Could you design the hanger for the pilot's small camera at the drone's nose? It hangs under a plate and looks forward.

Zero is the plate's underside, the camera's back face and the centre line; y is forward. The plate has three M3 clearance holes at y = 11, x = −8, 0 and 8, and ends at y = 19. Screws go in from above, and once the camera is on there is no room for a spanner under the plate. The deck beside it leaves a notch 56 mm wide, whose rear edge is at y = −14.

The camera is 30 × 30 mm and 18 mm deep, weighs 18 g and is centred 26.5 mm below the plate. Two M3 threads in its back are at x = ±8 on that height, and its lead leaves from the middle between them. Expect vibration and the odd knock in packing. 200 a year.

At 200 a year an angle of sheet, cut by laser and bent once, is enough. I use 2 mm 5052, which takes a 2 mm inside radius and is soft enough for clinch nuts.

The upper flange points forward over the camera and ends at y = 17, inside the plate's edge. Three clinch nuts in it take the screws from above, so nobody has to hold a nut over the camera. Their holes start 6.9 mm from the bend, clear of the metal that stretches.

The other flange hangs behind the camera and reaches 41.5 mm down, level with the camera's lower edge. Two 3.4 mm holes take its screws from behind, and a 6 mm hole between them lets the lead straight out.

The bracket is 26 mm wide: narrower than the camera, with 15 mm free on each side in the notch.

CAD program (FreeCAD, mm):

```python
"""Camera bracket. z from the nose plate's underside; y runs backward here, and the camera's back face is at y = -170."""

import math
import FreeCAD as App
import Part
from FreeCAD import Vector

HUB_Z = 162  # height of the boom roots
M3_CLEAR = 3.4
CLINCH = (4.2, 0.9, 6.3, 1.5)
DECK_T, HUB_IN = 2.5, 40
DECK_TOP = HUB_Z + HUB_IN / 2 + DECK_T
NOSE_PLATE = (78, -155, -189)
BRACKET_SCREWS = [(x, -181) for x in (-8, 0, 8)]
BRACKET_T, BRACKET_W, BRACKET_Y, BRACKET_R = 2, 26, -170, 2
CAMERA = (30, 18, 30)
CAMERA_Z = 158
CAMERA_SCREWS = (-8, 8)
CAMERA_WAY = 6

BRACKET_LOW = CAMERA_Z - CAMERA[2] / 2 - DECK_TOP
BRACKET_TOE = NOSE_PLATE[2] + 2

t, back = BRACKET_T, BRACKET_Y + BRACKET_T


def point(y, z):
    """A point of the profile, on the bracket's -x side."""
    return Vector(-BRACKET_W / 2, y, z)


def bend(r):
    """Start, middle and end of an arc of the bend, from the plate down to the camera's wall."""
    y, z = BRACKET_Y - BRACKET_R, -t - BRACKET_R
    k = r * math.sqrt(0.5)
    return point(y, z + r), point(y + k, z + k), point(y + r, z)


outer, inner = bend(BRACKET_R + t), bend(BRACKET_R)
profile = Part.Wire([
    Part.makePolygon([inner[0], point(BRACKET_TOE, -t), point(BRACKET_TOE, 0), outer[0]]),
    Part.Arc(*outer).toShape(),
    Part.makePolygon([outer[2], point(back, BRACKET_LOW), point(BRACKET_Y, BRACKET_LOW), inner[2]]),
    Part.Arc(*reversed(inner)).toShape(),
])
bracket = Part.Face(profile).extrude(Vector(BRACKET_W, 0, 0))

holes = [Part.makeCylinder(CLINCH[0] / 2, t, Vector(x, y, -t)) for x, y in BRACKET_SCREWS]
for x, d in [(x, M3_CLEAR) for x in CAMERA_SCREWS] + [(0, CAMERA_WAY)]:
    holes.append(Part.makeCylinder(d / 2, t, Vector(x, BRACKET_Y, CAMERA_Z - DECK_TOP), Vector(0, 1, 0)))

result = bracket.cut(holes)
Part.show(result)
```
